- The undriven cheek of a robot's lower arm, which steadies shoulder and elbow and carries the harness between them.
- Datum: shoulder axis on the inner face; x toward the elbow, z up, depth outward.
- At x = 0 and x = 260: ball bearings 90 mm across and 10 mm wide, from depth 1 to 11. They are fixed on their pivots, so the outer rings must be free to slide. Cables pass inside them.
- Driven cheek: its web ends on the inner face, with M6 threads 16 mm deep at x = 85, z = −33, −14 and 5.
- Harness clips at (124, −34) and (164, −34), an earth screw at (144, −1), all M4.
- A cover closes the outer side at depth 21, on M4 screws at (54, −39), (206, −39), (198, 3) and (62, 3).
- Up to 1.5 kN radially at the shoulder.
- 800 a year, indoors, in oil mist.

A dished plate with bosses suits an iron die: A356, cast without a core, with 1.5° of draft. Milling then takes 1.5 mm off both faces.

Both bearing seats are bored in one clamping, which keeps them parallel and 260 mm apart. Each is 12 mm deep, so the ring can slide 1 mm before it meets a 3 mm lip. The lip's 84 mm opening lets the cables through. At its thinnest, about 7 mm of metal is left round the shoulder's seat and 5 mm round the elbow's.

The web screws pass 6.6 mm holes, so the cheek settles on its bearings before they are tightened. Three M6 at about 9 kN then hold 3 × 9 × 0.15 = 4 kN by friction. Across the arm, the shoulder's 1.5 kN acts 85 mm from them: the elbow's bearing keeps the cheek from turning with 1.5 × 85 / 175 = 0.7 kN, and the screws bear 1.5 + 0.7 = 2.2 kN. They clamp 11 mm of metal; between the hubs a pocket thins the plate to 6 mm. The rim stands up to the cover's face, and the outer edges of both milled faces are broken by 0.4 mm. So are the rim's inner edge and both edges of the 84 mm openings: left sharp, they could cut hands and chafe cables. The rim is 4 mm wide, and keeps 4 − 2 × 0.4 = 3.2 mm of flat for the cover.

CAD program (CadQuery, mm):

```python
"""Arm support. The inner face lies at y = -51, and depth runs from it toward -y; x and z are as in the brief."""

import math
import cadquery as cq

ARM_LENGTH = 260
DRAFT = 1.5
WALL = 5
STOCK = 1.5
LEAD_IN = 0.5
EDGE_BREAK = 0.4  # on cut edges that a hand meets
FLOAT = 0.5
PITCH = {3: 0.5, 4: 0.7, 5: 0.8, 6: 1, 8: 1.25, 10: 1.5}
CLEARANCE = {3: 3.4, 4: 4.5, 5: 5.5, 6: 6.6, 8: 9, 10: 11}
WEB_X = 85
WEB_Z = -14
WEB_SCREWS = [(WEB_X, WEB_Z + z) for z in (-19, 0, 19)]
SUPPORT_CHEEK = [(0, 0, 53), (ARM_LENGTH, 0, 51), (192, 42, -25), (69, 42, -25)]
SUPPORT_IN = -51
SUPPORT_RIM = -72
SUPPORT_FLOOR, SUPPORT_PAD, SUPPORT_HUB = -57, -62, -66
SUPPORT_POCKET = (97, 188, -43, 8)
SUPPORT_SCREWS = [(54, -39), (206, -39), (198, 3), (62, 3)]
CLIP_SCREWS = [(124, -34), (164, -34)]
ARM_EARTH = (144, -1)
SUPPORT_BEARING = (70, 90, 10)  # 6814


def oblong(u0, u1, v0, v1, r):
    """The outline of a rectangle with round corners."""
    return [(u0 + r, v0 + r, r), (u1 - r, v0 + r, r), (u1 - r, v1 - r, r), (u0 + r, v1 - r, r)]


def inset(circles, by):
    return [(u, v, r - by) for u, v, r in circles]


def outline(y, circles):
    """An outline of arcs and tangents, drawn at a depth."""
    pairs = list(zip(circles, circles[1:] + circles[:1]))
    normals = [
        math.atan2(b[1] - a[1], b[0] - a[0]) - math.acos((a[2] - b[2]) / math.dist(a[:2], b[:2]))
        for a, b in pairs
    ]

    def point(c, t):
        return c[0] + c[2] * math.cos(t), c[1] + c[2] * math.sin(t)

    wire = cq.Workplane("XZ", origin=(0, y, 0)).moveTo(*point(circles[0], normals[-1]))
    for k, (a, b) in enumerate(pairs):
        before, after = normals[k - 1], normals[k]
        turn = (after - before) % math.copysign(math.tau, a[2])
        wire = wire.threePointArc(point(a, before + turn / 2), point(a, after)).lineTo(*point(b, after))
    return wire.close()


def turned(profile):
    """A body turned about the Y axis from corners (radius, y)."""
    return cq.Workplane("XY").polyline(profile).close().revolve(360, (0, 0, 0), (0, 1, 0))


def tapped(y, d, depth):
    """A blind tapped hole that goes in from y, with the hole that is drilled first."""
    pilot = round(d - PITCH[d] + 0.01, 1) / 2
    deep = depth + 3 * PITCH[d]
    return turned([
        (0, y),
        (d / 2, y),
        (d / 2, y + depth),
        (pilot, y + depth),
        (pilot, y + deep),
        (0, y + deep + pilot * math.tan(math.radians(20))),
    ])


ARM_ENDS = [(0, 0), (ARM_LENGTH, 0)]
SUPPORT_BORE = SUPPORT_BEARING[1] - 6
SUPPORT_LIP = SUPPORT_IN - (SUPPORT_BEARING[2] + 1 + 2 * FLOAT)  # the floor of the bearing seats

# The draft starts at the cast rim, which lies the stock beyond the cover face
drafted = STOCK * math.tan(math.radians(DRAFT))

# Cheek and dish, with broken edges on the cover face and the inner face
dish = (
    outline(SUPPORT_RIM, inset(SUPPORT_CHEEK, WALL - 1 + drafted))
    .extrude(SUPPORT_RIM - SUPPORT_HUB, taper=DRAFT)
    .faces(">Y").edges().fillet(2)
)
cheek = (
    outline(SUPPORT_RIM, inset(SUPPORT_CHEEK, drafted))
    .extrude(SUPPORT_RIM - SUPPORT_IN, taper=DRAFT)
    .cut(dish)
    .faces("<Y or >Y").edges().chamfer(EDGE_BREAK)
)

# Pocket
pocket = (
    outline(SUPPORT_HUB, oblong(*SUPPORT_POCKET, 6))
    .extrude(SUPPORT_HUB - SUPPORT_FLOOR, taper=DRAFT)
    .faces(">Y").edges().fillet(3)
)
cheek = cheek.cut(pocket)

# Bosses for the cover screws, the clips and the earth
inner = cq.Workplane("XZ", origin=(0, SUPPORT_IN, 0))
pads = cq.Workplane("XZ", origin=(0, SUPPORT_PAD, 0))
cheek = cheek.union(
    inner.pushPoints(SUPPORT_SCREWS).circle(12 / 2).extrude(SUPPORT_IN - SUPPORT_RIM, taper=DRAFT)
)
for x, z in [*CLIP_SCREWS, ARM_EARTH]:
    boss = outline(SUPPORT_IN, [(x, z, 6), (x, z + math.copysign(9, z - WEB_Z), 6)])
    cheek = cheek.union(boss.extrude(SUPPORT_IN - SUPPORT_PAD + STOCK, taper=DRAFT))

# Bearing seats and cable ways
seat, way = SUPPORT_BEARING[1] / 2, SUPPORT_BORE / 2
bore = turned([
    (0, SUPPORT_IN),
    (seat + LEAD_IN, SUPPORT_IN),
    (seat, SUPPORT_IN - LEAD_IN),
    (seat, SUPPORT_LIP),
    (way + EDGE_BREAK, SUPPORT_LIP),
    (way, SUPPORT_LIP - EDGE_BREAK),
    (way, SUPPORT_HUB + EDGE_BREAK),
    (way + EDGE_BREAK, SUPPORT_HUB),
    (0, SUPPORT_HUB),
])
for x, z in ARM_ENDS:
    cheek = cheek.cut(bore.translate((x, 0, z)))

# Faces for the web screws, and for clips and earth
cheek = cheek.cut(pads.pushPoints(WEB_SCREWS).circle(14 / 2).extrude(SUPPORT_PAD - SUPPORT_HUB + STOCK))
cheek = cheek.cut(pads.pushPoints([*CLIP_SCREWS, ARM_EARTH]).circle(17 / 2).extrude(STOCK + 1))

# Web screws
cheek = cheek.cut(inner.pushPoints(WEB_SCREWS).circle(CLEARANCE[6] / 2).extrude(SUPPORT_IN - SUPPORT_PAD))

# Cover screws
for x, z in SUPPORT_SCREWS:
    cheek = cheek.cut(tapped(SUPPORT_RIM, 4, 9).translate((x, 0, z)))

# Clip and earth screws
for x, z in [*CLIP_SCREWS, ARM_EARTH]:
    cheek = cheek.cut(tapped(SUPPORT_PAD, 4, 7.2).translate((x, 0, z)))

result = cheek
```
